The lifting table of a 500 kg vehicle is a welded frame under a steel deck. This member spans the frame and takes the deck's load to the lifting points.

Datum: its middle, at underside height, x along its length.
- The frame's side members have their inner faces at x = ±205 and are 60 high.
- The deck lies at z = 60 and is held by M4 screws at (±75, -2).
- Lifting plates, 80 wide, join its underside at x = ±160.
- On one of the two members, a switch flag is held by two M4 screws at x = 0, z = 17 and 42, against a face at y = -20.

Worst load: half the payload, 2.5 kN, at mid-span. Weight matters, as the table is lifted every cycle. Yearly need: 300.

A closed section gives a flat face to each neighbour and the most stiffness for its weight. I take 40 x 60 x 4 tube in S235, sawn square to 410 so that it fits between the side members, and weld it in.

Between the lifting plates the span is 320. With 2.5 kN in the middle, the moment is 2,500 x 320 / 4 = 200 N m. The section modulus is about 10,700 mm³, so the stress is 19 N/mm². The 4 mm wall is more than bending needs; it gives the M4 screws a full diameter of thread without nuts or inserts.

Two threads go through the top wall for the deck, and two through one side wall for the flag, on both members, so that they are alike. All are tapped after welding, when the frame has stopped moving, and masked before powder coating.

CAD program (CadQuery, mm):

```python
"""Cross tube."""

import cadquery as cq

DECK_Z = 403
DECK_SCREWS = [(s * x, t * y) for x, y in ((225, 300), (225, 90), (135, 330), (75, 150)) for s in (-1, 1) for t in (-1, 1)]
TUBE_W, TUBE_H, TUBE_WALL, TUBE_R, TABLE, CROSS_TUBE_Y = 40, 60, 4, 6, (490, 710), 152
TUBE_Z = DECK_Z - TUBE_H
FLAG_SCREW_Z = (360, 385)


def tube(length):
    """A box section along x, its underside on z = 0."""
    bore = (
        cq.Workplane("XY", origin=(0, 0, TUBE_H / 2))
        .box(length, TUBE_W - 2 * TUBE_WALL, TUBE_H - 2 * TUBE_WALL)
        .edges("|X")
        .fillet(TUBE_R - TUBE_WALL)
    )
    return (
        cq.Workplane("XY", origin=(0, 0, TUBE_H / 2))
        .box(length, TUBE_W, TUBE_H)
        .edges("|X")
        .fillet(TUBE_R)
        .cut(bore)
    )


CROSS_TUBE_L = TABLE[0] - 2 * TUBE_W
CROSS_TUBE_HOLES = [(x, y - CROSS_TUBE_Y) for x, y in DECK_SCREWS if abs(y - CROSS_TUBE_Y) < TUBE_W / 2]

cross = (
    tube(CROSS_TUBE_L)
    .copyWorkplane(cq.Workplane("XY", origin=(0, 0, TUBE_H)))
    .pushPoints(CROSS_TUBE_HOLES)
    .hole(4, TUBE_WALL)
    .copyWorkplane(cq.Workplane("XZ", origin=(0, -TUBE_W / 2, 0)))
    .pushPoints([(0, z - TUBE_Z) for z in FLAG_SCREW_Z])
    .hole(4, TUBE_WALL)
)

result = cross
```
